- Carries the gripper's servo crosswise on the wrist of a small robot arm.
- Datum: the centre of the face that bolts to the wrist. Four 2-56 screws with nuts pass there on a 16.7 mm circle.
- The servo is 51 mm long and 25 mm wide. Its centre line lies parallel to the datum face, 25.4 mm away.
- Its two broad faces have flat lands 35.3 mm apart. Threads (2-56) lie 9.525 mm from the centre line on the near side, at 3.175 and 22.225 mm either side of mid-length.
- Between the lands, fields 12.2 mm wide stand 1.5 mm proud, centred 12.8 mm either side of mid-length. A strip just as high, 12.4 mm wide, runs along the centre line.
- A socket faces the wrist. Its plug stands out 3 mm and the lead then bends at 4.8 mm radius.
- The wrist may stall at 1.37 N m, about an axis along the servo's length.
- 500 a year, indoors.

At 500 a year a laser-cut, bent channel needs no tooling of its own. The sheet is 5052-H32, 1.5 mm thick, which lies level with the servo's raised fields and bends to a 1.5 mm radius.

The flanges are 50.8 mm wide, so they reach the end threads, 44.45 mm apart. Three tabs land on the servo, and two 12.8 mm gaps clear the fields. The inside width is 35.6 mm, an easy fit that the screws close.

With the servo at 25.4 mm, 11.4 mm stays free between its side and the web. Plug and bend need 3 + 4.8 = 7.8 mm to the lead's centre line, so the lead can be fitted before the servo goes in.

Wrist stall becomes a push on one flange and a pull on the other: 1.37 / 0.037 = 37 N each, shared by two end screws. The inner four holes may stay empty. Each flange also has an upright 6 x 2.2 mm slot, clear of the bend.

CAD program (FreeCAD, mm):

```python
"""Wide bracket."""

import math
import FreeCAD as App
import Part
from FreeCAD import Vector

INCH = 25.4
UNC2_CLEAR = 2.4
PATTERN_R = 16.7 / 2
PATTERN_BORE = 8
PLUG_SLOT = (13.8, 5, 1.6)  # long, wide, corner: across the web's bore, it passes a bus plug nose first
SERVO_H = 38.3
BOSS_PITCH = INCH  # from the output to the second pattern
SERVO_MID = BOSS_PITCH / 2
FIELD = SERVO_H / 2  # the raised middle of each broad face
SHEET = 1.5  # brackets lie flush on the lands beside the field
LAND = FIELD - SHEET
GRID = 0.75 * INCH / 2  # from the centre line to the inserts in the lands
INSERT_NEAR, INSERT_FAR = SERVO_MID - GRID, SERVO_MID + GRID  # from the middle of the case
BRACKET_PLAY = 0.3  # over the servo's lands; the screws draw the flanges in
BRACKET_IN = LAND + BRACKET_PLAY / 2
WAIST = 1.2  # the web's edges step in between the bends
WIDE_REACH = INCH - GRID
WIDE_W = 2 * INCH
WIDE_SLOT, WIDE_SLOT_AT = (6, 2.2), 8.5  # kept clear of the bend
TAB_OVER, TAB_UNDER, TAB_EDGE, TAB_ROUND = 3.1, 3.5, 6.4, 2
NOTCH_DEPTH, NOTCH_W = 0.5, 6.4  # in each edge of a flange, as on narrower brackets, where they hold a lead clip; this one carries none
CLIP_ON_BRACKET = 6.8
SIDES = (-1, 1)


def polar(r, angle, about=(0, 0)):
    return about[0] + r * math.cos(math.radians(angle)), about[1] + r * math.sin(math.radians(angle))


def ring_of(r, count, start=0):
    return [polar(r, start + 360 * k / count) for k in range(count)]


PATTERN = ring_of(PATTERN_R, 4)


def outline(corners):
    """A face in XY from its corners, each given as (x, y, radius)."""
    points = [Vector(x, y, 0) for x, y, r in corners]
    bends = []
    for k, (x, y, r) in enumerate(corners):
        p = points[k]
        if r == 0:
            bends.append((p, p, p))
            continue
        u = (points[k - 1] - p).normalize()
        v = (points[(k + 1) % len(points)] - p).normalize()
        half = u.getAngle(v) / 2
        back = r / math.tan(half)
        middle = p + (u + v).normalize() * (r / math.sin(half) - r)
        bends.append((p + u * back, middle, p + v * back))
    edges = []
    for k, (start, middle, end) in enumerate(bends):
        edges.append(Part.LineSegment(bends[k - 1][2], start).toShape())
        if corners[k][2] > 0:
            edges.append(Part.Arc(start, middle, end).toShape())
    return Part.Face(Part.Wire(edges))


def disc(r, x=0, y=0):
    return Part.Face(Part.Wire(Part.makeCircle(r, Vector(x, y, 0))))


def upright_slot(long, wide, y):
    r = wide / 2
    low, high = y - long / 2 + r, y + long / 2 - r
    return Part.Face(Part.Wire([
        Part.LineSegment(Vector(r, low, 0), Vector(r, high, 0)).toShape(),
        Part.Arc(Vector(r, high, 0), Vector(0, high + r, 0), Vector(-r, high, 0)).toShape(),
        Part.LineSegment(Vector(-r, high, 0), Vector(-r, low, 0)).toShape(),
        Part.Arc(Vector(-r, low, 0), Vector(0, low - r, 0), Vector(r, low, 0)).toShape(),
    ]))


def extrude_both(face, amount):
    return face.translated(Vector(0, 0, -amount)).extrude(Vector(0, 0, 2 * amount))


def channel(inside, flange, web, thick=SHEET):
    """A U of sheet, 'inside' from the middle to each flange, bent to a radius of its thickness. The flange is drawn with its width along x and the web at y = 0."""
    outside, high = inside + thick, flange.BoundBox.YMax
    top = high + 1  # the flange's outline trims it
    section = outline([
        (-outside, top, 0), (-outside, 0, 2 * thick), (outside, 0, 2 * thick), (outside, top, 0),
        (inside, top, 0), (inside, thick, thick), (-inside, thick, thick), (-inside, top, 0),
    ])
    to_xz = App.Placement(Vector(0, 0, 0), App.Rotation(Vector(1, 0, 0), 90))
    to_yz = App.Placement(Vector(0, 0, 0), App.Rotation(Vector(1, 1, 1), 120))
    p = extrude_both(section, WIDE_W).transformed(to_xz.toMatrix())
    p = p.common(extrude_both(flange, outside + 1).transformed(to_yz.toMatrix()))
    p = p.cut([face.extrude(Vector(0, 0, 2 * thick)) for face in web])
    return p.removeSplitter()


def plug_slot():
    """On a diagonal, between the screws."""
    long, wide, corner = PLUG_SLOT
    x, y = long / 2, wide / 2
    slot = outline([(-x, -y, corner), (x, -y, corner), (x, y, corner), (-x, y, corner)])
    return slot.rotated(Vector(0, 0, 0), Vector(0, 0, 1), 45)


def web_openings(inside, wide, thick=SHEET):
    """The hole pattern, and the waist in each edge."""
    openings = [disc(PATTERN_BORE / 2), plug_slot()]
    openings += [disc(UNC2_CLEAR / 2, x, y) for x, y in PATTERN]
    half = inside - 2 * thick
    for j in SIDES:
        openings.append(outline([(x, j * y, 0) for x, y in [(-half, wide / 2), (WAIST - half, wide / 2 - WAIST), (half - WAIST, wide / 2 - WAIST), (half, wide / 2)][::j]]))
    return openings


def clip_notches(wide, at):
    return [Part.makePlane(2 * NOTCH_DEPTH, NOTCH_W, Vector(i * wide / 2 - NOTCH_DEPTH, at - NOTCH_W / 2, 0)) for i in SIDES]


def tabbed_flange(wide, reach, gaps, holes, clip_at):
    """Tabs lie on the servo's lands; the gaps between them take its field."""
    top, bottom = reach + TAB_OVER, reach - TAB_UNDER
    corners = [(-wide / 2, 0, 0), (wide / 2, 0, 0), (wide / 2, top, TAB_ROUND)]
    for x in sorted(gaps, reverse=True):
        corners += [
            (x + TAB_EDGE, top, TAB_ROUND),
            (x + TAB_EDGE, bottom, SHEET / 2),
            (x - TAB_EDGE, bottom, SHEET / 2),
            (x - TAB_EDGE, top, TAB_ROUND),
        ]
    corners.append((-wide / 2, top, TAB_ROUND))
    return outline(corners).cut([disc(UNC2_CLEAR / 2, x, reach) for x in holes] + clip_notches(wide, clip_at))


flange = tabbed_flange(WIDE_W, WIDE_REACH, [-SERVO_MID, SERVO_MID], [i * x for i in SIDES for x in (INSERT_NEAR, INSERT_FAR)], CLIP_ON_BRACKET)
flange = flange.cut(upright_slot(*WIDE_SLOT, WIDE_SLOT_AT))

result = channel(BRACKET_IN, flange, web_openings(BRACKET_IN, WIDE_W))
Part.show(result)
```
